Job: set the backlash of a pair of mitre gears in a robot's wrist, by fixing how far the driven gear stands from its bearing.

The driven gear is hollow. Along its axis come, in order, a shoulder 78 mm in diameter, this part, and the inner ring of a crossed-roller bearing with a 70 mm bore and a face out to 83 mm. A 70 mm spigot on the gear reaches through the part into the bearing.

- Six M4 screws on a 60 mm circle, inside the spigot, pull everything together with about 24 kN.
- Nominal gap 0.5 mm. The true gap is measured on each wrist and filled to within 0.002 mm, for a backlash of 0.02 mm.
- The part turns with the gear, in oil.
- 300 wrists are built each year.

Since the screws run inside the spigot, this can be a plain ring without holes. Its outside is 78 mm, equal to the gear's shoulder, so every bit of it is backed by metal. The bore is 70.4 mm, which slips over the 70 mm spigot without touching its root.

That leaves a band only 3.8 mm wide. Its area is π/4 × (78² − 70.4²) = 886 mm², so 24 kN presses on it with 27 MPa, little for steel. Soft or layered material could settle, though, and the backlash would drift. I use hardened spring steel.

The nominal thickness is 0.5 mm. The ring is laser-cut from thicker strip and ground to the size measured on its own wrist. Grinding reaches the 0.002 mm that the brief asks, which a stack of stock foils wouldn't.

The model, in CadQuery:

```python
"""J6 shim."""

import cadquery as cq

SHIM = 0.5

bore = 70
outside = 78
t = SHIM

result = cq.Workplane("XY").circle(outside / 2).circle((bore + 0.4) / 2).extrude(t)
```
